This is the outer wall of a desk camera's base, 100,000 a year; heights run from the foot's underside, x and y from the pan axis, +y to the rear. At 3.8 it meets a cover, a 36.6 square with 11 mm corners and sides bowed to 60 mm radius, whose lip stands 1.0 up inside and is 33.9 across; a bearing carrier comes from below against a face at 11.8, with a round 30.4 pilot, M1.6 screws reaching 2.8 in at (±13.3, 10.7) and (13.3, −10.7), and a 1.4 peg, 1.2 high, at (−13.3, −10.7). A 31.6 turntable turns inside from 16.8 up and must show its light bar from 19.2, a USB-C socket of 8.94 × 3.26 looks out at the rear at 8.4, and a 10 N push on the camera, 55 high, arrives through the carrier.

The shell must locate the carrier truly and look good outside. Die-cast A380 gives both at this volume: the skin is cast and painted, and only the carrier's bore and holes are machined, from below in one set-up.

The wall is 1.2 thick at the seam and thickens upward with 2° of draft. At 11.8 it steps in to a ledge with a 30.6 bore. The ledge is about 1.2 wide at the sides but 3.6 in the corners, so the threads and the peg hole go near the corners. The push tips the carrier with 10 × 43 = 430 N·mm; over the 21.4 between front and rear screws that is about 20 N.

Above the ledge a well, 32.6 across with its floor at 16.5, leaves 0.5 round the turntable and 0.3 under it. The rim stops at 18.3, below the light bar. The rear opening, 9.3 × 3.7, leaves about 0.2 round the socket.

The part in CadQuery (millimetres):

```python
"""Base shell."""

import math
import cadquery as cq

DRAFT = 2  # on cored faces
LEAD = 0.3  # lead-in chamfer
THREAD = 1.6
TAP_DRILL = 1.25
TAP_RUN = 0.55  # thread past a screw's tip, and drilled hole past the thread
PEG_HIGH = 1.2
PEG_HOLE = 1.6
BOARD = 0.8
BASE = (36.6, 36.6, 11, 60)  # width, depth, corner radius, radius of the bowed sides
BASE_TOP, SEAM_Z, BASE_LEAN, BASE_CHAMFER, SEAM_CHAMFER = 18.3, 3.8, 0.2, 0.9, 0.1
BASE_WALL = 1.2
WELL_D, WELL_Z = 32.6, 16.5  # the turntable sinks into this opening
PILOT_D, LEDGE_Z = 30.6, 11.8  # the pan carrier's seat
CARRIER_SCREWS, CARRIER_PEG = [(13.3, 10.7), (-13.3, 10.7), (13.3, -10.7)], (-13.3, -10.7)
USB_OPENING = (9.3, 3.7)
USB_SHELL = (8.94, 3.26)
MAIN_Z = 6.0
CARRIER_Z = 10.6
USB_Z = MAIN_Z + BOARD + USB_SHELL[1] / 2


def lean(depth, angle=DRAFT):
    return depth * math.tan(math.radians(angle))


def cushion_arcs(size, inset=0):
    """A rounded rectangle with bowed sides as eight tangent arcs, anticlockwise: start, end and centre of each."""
    width, height, corner, bow = size[0] - 2 * inset, size[1] - 2 * inset, size[2] - inset, size[3] - inset
    side, top = cq.Vector(width / 2 - bow, 0), cq.Vector(0, height / 2 - bow)
    span = top - side
    centre = (side + top) * 0.5 + cq.Vector(-span.y, span.x).normalized() * math.sqrt((bow - corner) ** 2 - span.Length**2 / 4)
    a, b = (centre + (centre - hub).normalized() * corner for hub in (side, top))
    flip = lambda p, x, y: (p.x * x, p.y * y)
    points = [flip(a, 1, -1), flip(a, 1, 1), flip(b, 1, 1), flip(b, -1, 1), flip(a, -1, 1), flip(a, -1, -1), flip(b, -1, -1), flip(b, 1, -1)]
    centres = [flip(side, 1, 1), flip(centre, 1, 1), flip(top, 1, 1), flip(centre, -1, 1), flip(side, -1, 1), flip(centre, -1, -1), flip(top, 1, -1), flip(centre, 1, -1)]
    return list(zip(points, points[1:] + points[:1], centres))


def base_level(inset, z):
    arcs = cushion_arcs(BASE, inset)
    outline = cq.Workplane("XY", origin=(0, 0, z)).moveTo(*arcs[0][0])
    for start, end, centre in arcs:
        hub = cq.Vector(*centre)
        chord_middle = (cq.Vector(*start) + cq.Vector(*end)) * 0.5
        middle = hub + (chord_middle - hub).normalized() * math.dist(start, centre)
        outline = outline.threePointArc((middle.x, middle.y), end)
    return outline.close().val()


def thread_depths(engaged):
    """How deep a blind hole is tapped and drilled for a screw that goes in this far."""
    return engaged + TAP_RUN, engaged + 2 * TAP_RUN


def ledge_holes(points, diameter, depth):
    """Holes that go up into the ledge, with x and y as seen from above."""
    return cq.Workplane("XY", origin=(0, 0, LEDGE_Z)).pushPoints(points).circle(diameter / 2).extrude(depth)


LONG = 4
CARRIER_ENGAGED = LONG - (LEDGE_Z - CARRIER_Z)

bore = PILOT_D / 2
outside = cq.Solid.makeLoft(
    [
        base_level(SEAM_CHAMFER, SEAM_Z),
        base_level(0, SEAM_Z + SEAM_CHAMFER),
        base_level(BASE_LEAN, BASE_TOP - BASE_CHAMFER),
        base_level(BASE_LEAN + BASE_CHAMFER, BASE_TOP),
    ],
    True,
)
inside = cq.Solid.makeLoft(
    [base_level(BASE_WALL, SEAM_Z), base_level(BASE_WALL + lean(LEDGE_Z - SEAM_Z), LEDGE_Z)],
    True,
)
well = (
    cq.Workplane("XZ")
    .polyline([
        (0, LEDGE_Z),
        (bore + LEAD, LEDGE_Z),
        (bore, LEDGE_Z + LEAD),
        (bore, WELL_Z),
        (WELL_D / 2 - lean(BASE_TOP - WELL_Z), WELL_Z),
        (WELL_D / 2, BASE_TOP),
        (0, BASE_TOP),
    ])
    .close()
    .revolve(360, (0, 0), (0, 1))
)
# USB Type-C opening
usb = (
    cq.Workplane("XZ", origin=(0, BASE[1] / 2, USB_Z))
    .rect(*USB_OPENING)
    .extrude(2 * BASE_WALL)
    .edges("|Y")
    .fillet(1.4)
)
tapped, drilled = thread_depths(CARRIER_ENGAGED)

result = (
    cq.Workplane(obj=outside)
    .cut(cq.Workplane(obj=inside))
    .cut(well)
    .cut(usb)
    .cut(ledge_holes(CARRIER_SCREWS, THREAD, tapped))
    .cut(ledge_holes(CARRIER_SCREWS, TAP_DRILL, drilled))
    .cut(ledge_holes([CARRIER_PEG], PEG_HOLE, PEG_HIGH + TAP_RUN))
)
```
